This is the rear half of a housing for a toy quadcopter's nose camera, tilted by finger from level to 90° down. Datum: the tilt axis, y along it, z toward the lens.
- Bearings: 4.2 mm bores in two cheeks, from y ±10.2 to ±12.6, each with a 4 x 1 O-ring at ±10.65. The cheeks close round the housing in halves. Sideways float: under 0.5 mm in all.
- Front bezel: 19.6 x 15.0 mm, corners 2.5, seated at z 5.5. It has a hook on each side, 3.6 wide, catching at z -3.5 and reaching y ±9.1. It must come off again for repair.
- Camera: 7 x 7 mm, its back at z 1.05. It must not be pushed in.
- Ribbon: 9 x 0.15 mm, leaving straight back.
- Room: with the camera level, the body's underside is 9.5 mm above the axis. A stop hangs from it to 7.45, from 5.8 to 7.1 ahead.
- 300,000 a year.

The housing has to turn under the body without touching it. A square back corner, 7.5 by 7 mm from the axis, would swing at a radius of 10.3 and strike both the body at 9.5 and the stop. I bevel the back edges, which brings the corners down to about 8.5.

It is an ABS box, injection moulded, with 1.1 mm walls and open at the front. The sides lie 0.4 mm inside the cheeks. Each 4 mm trunnion passes through its cheek and ends in a wider head, 0.2 mm beyond it, so the heads centre the housing and the sides never rub. This works because the bearings close round it in halves.

Windows in the side walls catch the bezel's hooks, and a thin tool through them frees it. Two ribs end 0.05 mm behind the camera and back it up. A slot 9.6 mm wide lets out the ribbon. The mould parts through the trunnions, so they need no slides.

The model, in build123d:

```python
"""Camera shell. About the tilt axis; it looks along +z."""

import math
from build123d import *

SLOPE = math.tan(math.radians(0.75))  # draft
CAMERA = (14.0, 19.6, 15.0)
CAMERA_WALL = 1.1
BEZEL_T, TRUNNION_D, TRUNNION_END = 1.5, 4.0, 14.4
BEZEL_HOOK_Z = -3.5
CHEEK = (10.2, 12.6)
RIBBON_W = 9.0
SIDES = (-1, 1)
CUT, KEEP = Mode.SUBTRACT, Mode.INTERSECT


def rect(x0, x1, y0, y1, r=0):
    return [(x0, y0, r), (x1, y0, r), (x1, y1, r), (x0, y1, r)]


def outline(points, z=0.0, inset=0.0):
    """A closed wire through corners (x, y, radius), moved in by inset."""
    p = [Vector(q[0], q[1], z) for q in points]
    hand = math.copysign(1, sum(p[k - 1].cross(p[k]).Z for k in range(len(p))))
    ends = []
    for k, q in enumerate(points):
        a, b = (p[k] - p[k - 1]).normalized(), (p[(k + 1) % len(p)] - p[k]).normalized()
        turn = math.atan2(a.cross(b).Z, a.dot(b))
        left = Vector(-a.Y - b.Y, a.X + b.X).normalized()
        corner = p[k] + left * (hand * inset / math.cos(turn / 2))
        if len(q) > 2 and q[2]:
            r = max(q[2] - inset * hand * math.copysign(1, turn), 0.2)
            run = r * abs(math.tan(turn / 2))
            ends.append((corner - a * run, corner + left * math.copysign(r / math.cos(turn / 2) - r, turn), corner + b * run))
        else:
            ends.append((corner,))
    edges = []
    for last, this in zip(ends[-1:] + ends, ends):
        edges.append(Edge.make_line(last[-1], this[0]))
        if len(this) == 3:
            edges.append(Edge.make_three_point_arc(*this))
    return Wire(edges)


def prism(points, z0, z1, inset=0.0, true_at=None, slope=SLOPE):
    """An outline drawn from z0 to z1, narrowing by the draft; it has its size at z0 or at true_at."""
    at, way = z0 if true_at is None else true_at, math.copysign(slope, z1 - z0)
    return Solid.make_loft([outline(points, z, inset + way * (z - at)) for z in (z0, z1)], ruled=True)


def plate(points, z0, z1, inset=0.0):
    return Solid.extrude(Face(outline(points, z0, inset)), (0, 0, z1 - z0))


def across(points, y0, y1, inset=0.0, skew=0.0):
    """An outline in x and z, drawn along y."""
    return Solid.extrude(Face(outline(points, -y0, inset)).rotate(Axis.X, 90), (skew * (y1 - y0), y1 - y0, 0))


def rod(x, y, z0, z1, d):
    return Solid.make_cylinder(d / 2, abs(z1 - z0), Plane((x, y, min(z0, z1))))


def taper(x, y, z0, z1, d, d1=None):
    """A boss or cored hole, d across at z0, narrowing by the draft or to d1."""
    d1 = d - 2 * SLOPE * abs(z1 - z0) if d1 is None else d1
    return Solid.make_cone(d / 2, d1 / 2, abs(z1 - z0), Plane((x, y, z0), x_dir=(1, 0, 0), z_dir=(0, 0, z1 - z0)))


CAMERA_PLAN = rect(-CAMERA[2] / 2, CAMERA[2] / 2, -CAMERA[1] / 2, CAMERA[1] / 2, 2.5)


def hook_windows():
    """Where the bezel's hooks catch, and can be pressed free."""
    return [prism(rect(-2.2, 2.2, s * 8.2, s * 11), -CAMERA[0] / 2 - 1, BEZEL_HOOK_Z + 0.05) for s in SIDES]


def camera_room(inset=CAMERA_WALL):
    front, back = CAMERA[0] / 2 - BEZEL_T, -CAMERA[0] / 2
    room = plate(CAMERA_PLAN, front - 2, front + 1, inset) + prism(CAMERA_PLAN, front - 2, back + inset, inset)
    return room & across([(-9, 9), (9, 9), (9, -2.6), (4.4, back - 0.2, 2), (-4.4, back - 0.2, 2), (-9, -2.6)], -12, 12, inset)


front, back = CAMERA[0] / 2 - BEZEL_T, -CAMERA[0] / 2
with BuildPart() as shell:
    add([prism(CAMERA_PLAN, 0, front), prism(CAMERA_PLAN, 0, back)])
    add(across([(-9, 9), (9, 9), (9, -2.6), (4.4, back - 0.2, 2), (-4.4, back - 0.2, 2), (-9, -2.6)], -12, 12), mode=KEEP)
    add([camera_room(), *hook_windows()], mode=CUT)
    for s in SIDES:
        add(Rot(-90 * s, 0, 0) * (rod(0, 0, CAMERA[1] / 2 - 0.6, CHEEK[1] + 0.3, TRUNNION_D) + taper(0, 0, CHEEK[1] + 0.2, TRUNNION_END, 5.8, 5.2)))
        add(prism(rect(-3, 3, s * 2.4, s * 3.8), back + 0.5, 1.0))  # behind the camera module
    add(plate(rect(-0.5, 0.5, -RIBBON_W / 2 - 0.3, RIBBON_W / 2 + 0.3), back - 1, 2), mode=CUT)

result = shell.part
```
